- Left half of the first segment of a toy dinosaur's swaying tail. A right half closes against it on the middle plane.
- Datum: the floor point under the front pivot; distances run rearward, heights upward, in mm.
- Front: the body's two shells close round this segment. Their round socket has an inner radius of 13 about height 71.8. Its rim reaches 5.5 behind the pivot above and below, and 8 at the sides. Upright pivot holes, 3.2 in diameter, start at flat faces at heights 83.6 and 58.1 and run 2.4 deep above, 3.2 below.
- Rear: the next segment's knuckle, radius 6.7 about height 76, turns on upright 3 mm pegs at distance 26. The pegs' shoulders lie at heights 83.4 and 67.1, their ends at 85.8 and 64.9. That segment's shell begins 5.4 behind the pegs' axis above and below, and 9.9 at the sides.
- Both joints swing freely, 15° each way, and need stops.
- It carries under 10 g of tail; the 435 g toy may fall 850 mm.
- 100,000 a year.

Splitting the segment lengthwise lets its halves close over the next segment's pegs, as the body's shells close over its own, with no separate pins. Each half carries half of the two front pegs, 3 mm across. Their 4.6 mm shoulders leave 0.12 mm of float at each end, so the tail sways freely.

The front knuckle is also the stop. Its radius is 13 x cos 15° - 8 x sin 15° = 10.5 mm, so it meets the body's rim just as the swing ends. The shell widens only behind that rim. At the rear, flat pads in roof and floor, 2.4 and 2.8 mm thick at the pivot, hold the next segment's pegs.

I mould it in ABS with 1.3 mm walls. A 2.4 mm pin in the knuckle locates the right half. One 2 x 6 mm screw goes into a boss 8.5 mm ahead of the rear pivot, close to the joint it has to keep shut. A spine along the back is there for looks.

The model, in CadQuery:

```python
"""Tail root left."""

import math
import cadquery as cq

WALL = 1.6
SMALL_D = 2  # the small screw
SPIGOT = 0.8  # a boss reaches this far past a seam
PEG_D = 2.4  # locating pegs
SPIKE_W = 1.5
TAIL_SWING = 15
TAIL_WALL = 1.3
TAIL = [(26, (72, 13.6), (76, 10)), (24, (76.3, 9.8), (79.5, 7.8)), (31, (79.8, 7.5), (82.3, 5.2))]
TAIL_ROOT_RIM = (71.8, 14.6)
TAIL_RIMS = [(5.5, 8), (3.8, 6.5), (3.5, 6), (3, 5)]  # how far the rim behind each pivot reaches, on top and at the sides
TAIL_SPIKES = [(9, 21, 4.5), (9, 18, 3.5), (21, 30, 3)]  # from, to, height
TAIL_PEG_D, TAIL_SHOULDER_D, TAIL_BEARING, TAIL_FLOAT = 3, 4.6, 2.4, 0.12  # each peg runs in a pad of the wall
TAIL_SCREW_FROM, TAIL_SCREW_DEPTH, TAIL_PIN_X = 8.5, 4.3, 5.8  # a screw on the right side, before the rear pivot, and a pin in the knuckle
SIDE = "XZ"  # the side view: outlines in x and z, heights toward the toy's left


def slope(degrees):
    return math.tan(math.radians(degrees))


def rect(x0, x1, y0, y1):
    return [(x0, y0), (x1, y0), (x1, y1), (x0, y1)]


def inset(outline, by):
    """The outline with every side moved inward."""
    points = [cq.Vector(p[0], p[1], 0) for p in outline]
    following = points[1:] + points[:1]
    hand = math.copysign(1, sum(a.cross(b).z for a, b in zip(points, following)))
    normals = [cq.Vector(0, 0, hand).cross(b - a).normalized() for a, b in zip(points, following)]
    moved = [p + (m + n) * (by / max(1 + m.dot(n), 0.3)) for p, m, n in zip(points, normals[-1:] + normals, normals)]
    return [(q.x, q.y) for q in moved]


def loop(points, outline, h):
    """A closed line at height h. It runs straight and turns each corner with about the radius that the outline gives as its third figure."""
    points = [cq.Vector(x, -h, z) for x, z in points]
    runs = []
    for p, q, a, b in zip(points, points[1:] + points[:1], outline, outline[1:] + outline[:1]):
        side = math.dist(a[:2], b[:2])
        runs.append((p + (q - p) * min(a[2] / side, 0.4), q + (p - q) * min(b[2] / side, 0.4)))
    edges = []
    for before, p, (start, end) in zip(runs[-1:] + runs, points, runs):
        edges += [cq.Edge.makeBezier([before[1], p, start]), cq.Edge.makeLine(start, end)]
    return cq.Wire.assembleEdges(edges)


def pad(foot, top, base, draft):
    """A sculpted boss: it rises from its foot to a flat crown."""
    low = loop(inset(foot, slope(draft) * base), foot, base)
    high = loop(inset(foot, slope(draft) * top), foot, top)
    return cq.Workplane(obj=cq.Solid.makeLoft([low, high], True))


def section(x, z, r, past, draft=2):
    """The left half of a round trunk's outline at x, reaching `past` the seam."""
    first = math.cos(math.pi / 16)
    turns = [(i + 0.5) * math.pi / 8 for i in range(8)]
    arch = [(math.cos(t) / first, r * math.sin(t) / first) for t in turns]
    poles = [cq.Vector(x, -y, z + s * (r - slope(draft) * y)) for s, y in [(1, -past), *arch, (-1, -past)]]
    # the curve touches the middle of each inner side of its control polygon
    points = [poles[0], *[(a + b) * 0.5 for a, b in zip(poles[1:-2], poles[2:-1])], poles[-1]]
    tangents = [b - a for a, b in zip(poles, poles[1:])]
    tangents[0], tangents[-1] = tangents[0] * 2, tangents[-1] * 2
    curve = cq.Edge.makeSpline(points, tangents=tangents, parameters=[float(i) for i in range(9)], scale=False)
    return cq.Wire.assembleEdges([curve, cq.Edge.makeLine(poles[-1], poles[0])])


def prism(outline, h0, h1, draft=0.7):
    """A straight-sided block that narrows from h0 to h1."""
    return (
        cq.Workplane(SIDE, origin=(0, -h0, 0))
        .polyline(outline).close()
        .workplane(offset=h1 - h0)
        .polyline(inset(outline, slope(draft) * abs(h1 - h0))).close()
        .loft(ruled=True)
    )


def turned(profile, centre):
    """A round body, square to the side view, from its profile of (radius, height)."""
    x, z = centre
    return (
        cq.Workplane("XY", origin=(x, 0, z))
        .polyline([(r, -h) for r, h in profile]).close()
        .revolve(360, (0, 0), (0, 1))
    )


def post(centre, d, h0, h1, draft=0.7, tip=0):
    """A boss or core pin of diameter d at h0 that narrows toward h1; `tip` chamfers that end."""
    r, way = d / 2 - slope(draft) * abs(h1 - h0), math.copysign(1, h1 - h0)
    return turned([(0, h0), (d / 2, h0), *([(r, h1 - way * tip), (r - tip, h1)] if tip else [(r, h1)]), (0, h1)], centre)


def pillar(centre, d, h0, h1):
    """A boss for a thread-forming screw, with its mouth at h0."""
    return post(centre, 2 * d - 0.1, h0, h1, -1.2)


def pilot(centre, d, h0, h1):
    """The cored hole of such a boss, with a lead-in."""
    way, r = math.copysign(1, h1 - h0), 0.41 * d
    return turned([(0, h0 - way), (r + 0.3, h0 - way), (r + 0.3, h0), (r, h0 + 0.4 * way), (r - slope(1.1) * abs(h1 - h0), h1), (0, h1)], centre)


def chevron(x, rim, middle, radius):
    """All that lies behind a tail rim, which reaches further back at the sides than above and below."""
    top, side = (reach - slope(2.3) * (radius - 0.5) for reach in rim)
    far = top - (side - top) * 3 / radius
    return prism([(x + far, middle + radius + 3), (x + side, middle + 0.15 * radius), (x + side, middle - 0.15 * radius), (x + far, middle - radius - 3), (x + 30, middle - radius - 3), (x + 30, middle + radius + 3)], -1, 25, 3)


def peg_bearings(x, middle, radius):
    return cq.Workplane("XY", origin=(x, 0, middle - radius - 4)).circle(TAIL_PEG_D / 2 + 0.1).extrude(2 * radius + 8)


def socket_skin(k):
    """How high the outside of the k-th socket lies, over and under its pivot."""
    middle, radius, _ = tail_socket(k)
    length, front, _ = TAIL[k - 1] if k else (18, (69, 16.2), TAIL_ROOT_RIM)
    back = TAIL_RIMS[k][1] / length * 0.75
    return [(middle + way * radius) * (1 - back) + (front[0] + way * front[1]) * back for way in (1, -1)]


def bearing_pads(k, x):
    """Flat faces in the roof and the floor of the k-th socket, between which its knuckle turns."""
    top, bottom = socket_skin(k)
    start, lean = x - TAIL_SHOULDER_D / 2 - 1, slope(0.6) * 5
    return [prism(rect(start, x + 14, *span), -4, 20, -0.6) for span in ((top - TAIL_BEARING + lean, top + 5), (bottom - 5, bottom + TAIL_BEARING - lean))]


def tail_socket(k):
    """The middle and radius of the rim that the k-th knuckle sits in, and its wall."""
    return (*TAIL[k - 1][2], TAIL_WALL) if k else (*TAIL_ROOT_RIM, WALL)


def knuckle_radius(k):
    """So thick that it meets the rim in front of it at the end of its swing."""
    middle, radius, wall = tail_socket(k)
    return (radius - wall) * math.cos(math.radians(TAIL_SWING)) - TAIL_RIMS[k][1] * math.sin(math.radians(TAIL_SWING))


def tail_front(k):
    """Where the k-th segment widens, clear of the rim in front of it: on top and at the sides."""
    return TAIL_RIMS[k][0] + 1.2, TAIL_RIMS[k][1] + tail_socket(k)[1] * slope(TAIL_SWING) + 0.5


def knuckle(k, wall=0):
    r, nose = knuckle_radius(k) - wall, min(3.6, knuckle_radius(k) + 0.4) - wall
    end = tail_front(k)[1] + 1 + wall
    return (
        cq.Workplane("XY", origin=(0, 0, tail_socket(k)[0]))
        .polyline([(-nose - 0.1 * r, 0), (-nose - 0.1 * r, 0.2 * r), (-nose, 0.6 * r), (0.5, r), (end, r), (end, 0)]).close()
        .revolve(360, (0, 0), (1, 0))
    )


def pivot_pegs(k):
    """The two upright pegs on a knuckle, with a shoulder under each."""
    top, bottom = socket_skin(k)
    r, shoulder = TAIL_PEG_D / 2, min(TAIL_SHOULDER_D / 2, knuckle_radius(k) - 0.3)
    high, low = top - TAIL_BEARING - TAIL_FLOAT, bottom + TAIL_BEARING + TAIL_FLOAT
    return (
        cq.Workplane("XZ")
        .polyline([(0, bottom + 0.3), (r, bottom + 0.3), (r, low), (shoulder, low), (shoulder, high), (r, high), (r, top - 0.1), (0, top - 0.1)]).close()
        .revolve(360, (0, 0), (0, 1))
    )


def tail_tube(k, wall=0):
    length, (z0, r0), (z1, r1) = TAIL[k]
    x0, x1 = tail_front(k)[0], length + TAIL_RIMS[k + 1][1]
    ends = [
        section(x0 + (x1 - x0) * t, z0 + (z1 - z0) * t, r0 + (r1 - r0) * t - wall, 1.5 + wall / 2)
        for t in (-0.1, 1.1 + wall / 20)
    ]
    tube = cq.Workplane(obj=cq.Solid.makeLoft(ends, True))
    top, side = tail_front(k)
    return tube.intersect(prism([(top + wall - 1, z0 + r0 + 2), (side + wall, z0 + 0.3 * r0), (side + wall, z0 - 0.3 * r0), (top + wall - 1, z0 - r0 - 2), (60, z0 - r0 - 2), (60, z0 + r0 + 2)], -4, 20, 1))


def tail_screw(k):
    length, (z0, _), (z1, _) = TAIL[k]
    x, x0, x1 = length - TAIL_SCREW_FROM, tail_front(k)[0], length + TAIL_RIMS[k + 1][1]
    return x, z0 + (z1 - z0) * (x - x0) / (x1 - x0)


k = 0

length, (z0, r0), (z1, r1) = TAIL[k]
start, end, rise = TAIL_SPIKES[k]
back, pin = z0 + r0 - 0.6, (TAIL_PIN_X, tail_socket(k)[0])
screw = tail_screw(k)
right_side = cq.Workplane("XY").box(450, 100, 300, centered=False).translate((-200, 0, -50))

# the room inside, around the bosses and the bearing pads
room = tail_tube(k, TAIL_WALL).union(knuckle(k, TAIL_WALL))
for boss in [post(pin, 4.3, -4, 20, -1.2), pillar(screw, SMALL_D, -4, 35), *bearing_pads(k + 1, length)]:
    room = room.cut(boss)

spike = pad([(start, back, 0.3), (end - 2, back + 0.6 + rise, 1), (end + 0.5, back + rise, 0.6), (end, back, 0.3)], SPIKE_W, base=-1, draft=4)

tail = (
    tail_tube(k)
    .union(knuckle(k))
    .union(pivot_pegs(k))
    .union(spike)
    .cut(room)
    .cut(chevron(length, TAIL_RIMS[k + 1], z1, r1))
    .cut(peg_bearings(length, z1, r1))
    .cut(right_side)
)

# the screw boss's spigot and its hole, and the locating peg
tail = (
    tail
    .union(post(screw, 2 * SMALL_D - 0.02, 0.5, -SPIGOT, 1, tip=0.25))
    .cut(pilot(screw, SMALL_D, -SPIGOT, TAIL_SCREW_DEPTH))
    .union(post(pin, PEG_D, 0.5, -2.5, 0, tip=0.3))
)

result = tail
```
